- It hangs a 14 mm square adhesive pad from its foot, and must let the pad tilt and twist to follow the tissue.
- Datum: the flat top of a post, 5 mm across. The pad's facing lies 2 mm above it.
- A surrounding sponge has a 7 mm hole on the same axis; the joint must not rub on it.
- Loads: up to 0.29 N of pull, and 0.11 N sideways when the pad is peeled off. Twist up to 3.5 degrees.
- A side force should act close under the film, or it peels pads that ought to hold.
- No room for pins or bearings, and no slack allowed. Wet use, twenty a year.

A joint that tilts, twists and shifts without slack, in 2 mm of height, can be a plain disc of soft foam glued on both faces. It is cut from open-cell sheet of about 0.05 MPa.

The disc covers the whole post, 5 mm across, for the largest glue area: 19.6 mm². In pull its stiffness is 0.05 × 19.6 / 2 = 0.5 N/mm, so 0.29 N stretches it by 0.6 mm. In shear it is about 0.18 N/mm, and the 0.11 N push moves the pad 0.6 mm, inside the 1 mm of room in the sponge's hole. A twist of 3.5 degrees moves its edge by only 0.15 mm.

Being thin, it keeps the side force near the film: its middle is 1 mm under the facing.

CAD program (build123d, mm):

```python
"""Pad swivel. Disc of the sponge's foam, 0.05 MPa, glued between post and facing."""

from build123d import *

ON_BASE = (Align.CENTER, Align.CENTER, Align.MIN)
SWIVEL_D = 5
SWIVEL_THICK = 2

# It lies inside the sponge
with BuildPart() as swivel:
    Cylinder(SWIVEL_D / 2, SWIVEL_THICK, align=ON_BASE)

result = swivel.part
```
